Between a motor shaft and the friction disc of its brake, this hub must pass up to 6.6 Nm while the disc slides freely along it. The shaft is 15 mm across, with a shoulder at 0 and a circlip at 16.15 mm, and a 5 mm key, 12 mm long with round ends, that stands 2 mm above it. The steel disc is 2 mm thick, works between 5 and 8.5 mm from the shoulder, and will have its opening cut to the hub's outline with 0.12 mm of play; the fixed parts around the hub have 35 mm bores. It runs dry, and 10,000 are needed a year.

The disc is only 2 mm thick, so the torque has to be spread over many flanks. Twelve teeth, 3 mm wide and 2.5 mm deep, take 6,600 / (12 x 13.75) = 40 N each. On about 1.6 x 2 mm of flank that is 13 MPa if all of them share, low enough to leave the disc free to slide.

The teeth reach 30 mm across and clear the 35 mm bores by 2.5 mm.

The outline is the same over the whole 16 mm, so the hub can be pressed from powder in a plain die and sintered, with teeth, bore and keyway formed together. The tooth corners are rounded by 0.8 mm.

The keyway is 2.3 mm deep and leaves 2.4 mm of wall at its corners. The key's straight part bears on 7 x 2 mm: 6,600 / 8.5 = 776 N gives 55 MPa. The length fills the space between shoulder and circlip with 0.15 mm of play.

CAD program (OpenSCAD, mm):

```openscad
// Brake hub.

$fn = 96;

KEYS = [[10, 8, 5, 3.3], [6, 6, 3.5, 2.8], [5, 5, 3, 2.3], [3, 3, 1.8, 1.4]];  // DIN 6885: width, height, depth in shaft, in hub
HUB_BORE = [15, 5];  // diameter, key width
HUB_L = 16;
SPLINES = 12;
eps = 0.01;

function hub_depth(key) = [for (k = KEYS) if (k[0] == key) k[3]][0];

module keyed_bore(d, key, length) {
    linear_extrude(length) {
        circle(d / 2);
        translate([0, -key / 2])
            square([d / 2 + hub_depth(key), key]);
    }
}

module rounded_rectangle(size, r) {
    offset(r = r)
        square([size[0] - 2 * r, size[1] - 2 * r], center = true);
}

module spline() {
    circle(12.5);
    for (i = [0 : SPLINES - 1])
        rotate(i * 360 / SPLINES)
            translate([13, 0])
                rounded_rectangle([4, 3], 0.8);
}

module hub() {
    difference() {
        linear_extrude(HUB_L)
            spline();
        translate([0, 0, -eps])
            keyed_bore(HUB_BORE[0], HUB_BORE[1], HUB_L + 2 * eps);
    }
}

hub();
```
